Background: a small field robot has a narrow welded centre frame and two bolt-on side frames. This cross member joins them near the front. One is needed a year.

Measured from its middle:
- The side frames' inner faces are at 213 mm left and right. Each is held by an M10 bolt on the member's axis, in a threaded steel block 16.8 mm square and 10 mm thick, which is welded to this part.
- Two 4 mm rails, inner faces at 30 mm, and an actuator's supports are welded to it.
- A flat deck lies on top, 10 mm above the axis. M5 screws hold it at 60 mm left and right.
- Each screw has a loose steel sleeve, 8 mm outside and 19 mm long, to carry its clamping force. It goes in from below.
- A bump puts 205 N up or down on either end.
- Outdoors, with dust and dew.

The ends have to accept a 16.8 mm block and the top has to be flat, so square tube suits: 20 × 20 × 1.5 mm has a 17 mm bore. It is S235, which welds readily, sawn to 426 mm and painted with the frame.

Clamping a screw across a hollow tube would crush its walls. Each screw position therefore has a 5.5 mm hole through the top wall and an 8.2 mm hole through the bottom. The sleeve enters from below, stops under the top wall and stands 0.5 mm out, so the nut presses on the sleeve and not on the tube.

Those holes make the weakest section. The end load acts 153 mm away: 205 N × 153 mm ÷ 390 mm³ gives 80 MPa, a third of the steel's yield strength.

The model, in OpenSCAD:

```openscad
// Front tube.

$fn = 96;

TUBE = 20;
TUBE_WALL = 1.5;
TUBE_R = 3;
SIDE_X = 213;
CRUSH_D = 8;
M5 = 5.5;
STAY_BOLT_X = 60;

eps = 0.01;

module rounded_square(size, r) {
    offset(r = r)
        square(size - 2 * r, center = true);
}

difference() {
    rotate([90, 0, 90])
        linear_extrude(2 * SIDE_X, center = true)
            difference() {
                rounded_square(TUBE, TUBE_R);
                rounded_square(TUBE - 2 * TUBE_WALL, TUBE_R - TUBE_WALL);
            }

    for (x = [-STAY_BOLT_X, STAY_BOLT_X])
        translate([x, 0, 0]) {
            cylinder(d = M5, h = TUBE + 2 * eps, center = true);
            translate([0, 0, -TUBE])
                cylinder(r = CRUSH_D / 2 + 0.1, h = TUBE);
        }
}
```
